At each end of a gantry's moving bridge, something must join the bridge's upright back face to the flat top of a slide, 400 times a year. Taking the corner where those two planes meet as datum, the slide has M6 threads 29 and 69 mm behind the bridge, 24 mm either side of centre, and a 6 mm dowel standing 6 mm proud at 49 mm behind and 24 mm to one side; the bridge has four M6 threads on a 40 mm square centred 60 mm up. The bridge's ends may lean slightly, so the joint must adapt before it is tightened. A sheet arm bolts on top at 134 mm with M5 screws 9 and 82 mm behind, ±27 mm, and an earth lug and a cable clip need M6 threads at the rear, 60 and 114 mm up. Quick stops push with up to 1,150 N at the bridge's centre height.

A hollow box suits two faces at right angles, and one extruded section in 6063-T6 gives it without pocket milling. I saw it 76 mm wide and mill only the two mounting faces square.

The section is 88 × 134 mm with a 14 mm front wall and a 15 mm floor, where the load enters; rear wall and roof are 12 mm. A stop loads the floor screws with 1,150 N × 60 mm = 69 N·m. Over their 40 mm spacing that is about 0.9 kN on each of two, well under a preload of 5 kN.

To follow a leaning bridge, the bracket turns on a single dowel until it lies flat. All eight M6 holes are 7 mm, which allows 0.5 mm each way. The screws sit inside the box, so 11 mm holes in roof and rear wall let heads and key through. Threads for arm, lug and clip are tapped straight into the walls.

The part in CadQuery (millimetres):

```python
"""Bridge bracket. Stands on an X slide; its front face, at x = 0, carries the Y axis' end housing.
It turns on its dowel until it lies flat on that housing, and is screwed down once the bridge is square."""

import cadquery as cq

X_LENGTH, Y_LENGTH = 1946, 1460
SPAN = 1380                 # between the centres of the X axes
BRIDGE_X = 978              # underside of the Y axis, which lies on its side
AXIS_W = 120
PITCH = {2.5: 0.45, 4: 0.7, 5: 0.8, 6: 1, 8: 1.25}
TAP_DRILL = {4: 3.3, 5: 4.2, 6: 5, 8: 6.8}
HEAD_SEAT = {4: 8, 5: 10, 6: 11, 8: 14}
DOWEL_D = 6
DOWEL_DEPTH = 8
UNDER_HOLES = [(x, y) for x in (20, 60) for y in (-20, 20)]
SLIDE_HOLES = [(x, y) for x in (-64, -24, 24, 64) for y in (-24, 24)]
SLIDE_DOWELS = [(x, y) for x in (-44, 44) for y in (-24, 24)]
BRACKET_L, BRACKET_W, BRACKET_H, BRACKET_R = 88, 76, 134, 2
BRACKET_WALLS = (12, 14, 15, 12)                # rear, front, floor, roof
BRACKET_CLEAR = 7                               # coarse holes for M6: they take up the lean of the Y profile's sawn ends
BRACKET_TOP_HOLES, BRACKET_THREAD = [(-82, -27), (-82, 27), (-9, -27), (-9, 27)], 11
EARTH_Z, CLIP_Z = 60, 114                       # tapped holes in its rear wall

BRACKET_OFFSET = X_LENGTH / 2 - BRIDGE_X
BRACKET_SCREWS = [(x + BRACKET_OFFSET, y) for x, y in SLIDE_HOLES if x < 0]
BRACKET_DOWELS = [(x + BRACKET_OFFSET, y) for x, y in SLIDE_DOWELS if x < 0 and y < 0]     # one only, as its pivot
BRACKET_FACE_SCREWS = [(x - (Y_LENGTH - SPAN) / 2, AXIS_W / 2 + y) for x, y in UNDER_HOLES]

rear, front, floor, roof = BRACKET_WALLS

underside = cq.Workplane("XY")
top = cq.Workplane("XY", origin=(0, 0, BRACKET_H))
front_face = cq.Workplane("YZ")
rear_face = cq.Workplane("YZ", origin=(-BRACKET_L, 0, 0))

room = (
    cq.Workplane("XY")
    .box(BRACKET_L - rear - front, BRACKET_W, BRACKET_H - floor - roof, centered=(False, True, False))
    .edges("|Y").fillet(BRACKET_R)
    .translate((rear - BRACKET_L, 0, floor))
)

bracket = (
    cq.Workplane("XY")
    .box(BRACKET_L, BRACKET_W, BRACKET_H, centered=(False, True, False))
    .translate((-BRACKET_L, 0, 0))
    .cut(room)
)

bracket = (
    bracket
    .copyWorkplane(underside).pushPoints(BRACKET_SCREWS).circle(BRACKET_CLEAR / 2).cutBlind(floor)
    .copyWorkplane(underside).pushPoints(BRACKET_DOWELS).circle(DOWEL_D / 2).cutBlind(DOWEL_DEPTH)
    .copyWorkplane(underside).pushPoints(BRACKET_DOWELS).circle((DOWEL_D - 0.2) / 2).cutBlind(DOWEL_DEPTH + 1)
    .copyWorkplane(front_face).pushPoints(BRACKET_FACE_SCREWS).circle(BRACKET_CLEAR / 2).cutBlind(-front)
)

# Ways in for the screws and their key
bracket = (
    bracket
    .copyWorkplane(top).pushPoints(BRACKET_SCREWS).circle(HEAD_SEAT[6] / 2).cutBlind(-roof)
    .copyWorkplane(rear_face).pushPoints(BRACKET_FACE_SCREWS).circle(HEAD_SEAT[6] / 2).cutBlind(rear)
)

# Tapped holes
bracket = (
    bracket
    .copyWorkplane(top).pushPoints(BRACKET_TOP_HOLES).circle(5 / 2).cutBlind(-BRACKET_THREAD)
    .copyWorkplane(top).pushPoints(BRACKET_TOP_HOLES).circle(TAP_DRILL[5] / 2)
    .cutBlind(-(BRACKET_THREAD + 3 * PITCH[5]))
    .copyWorkplane(rear_face).pushPoints([(0, EARTH_Z), (0, CLIP_Z)]).circle(6 / 2).cutBlind(rear)
)

result = bracket
```
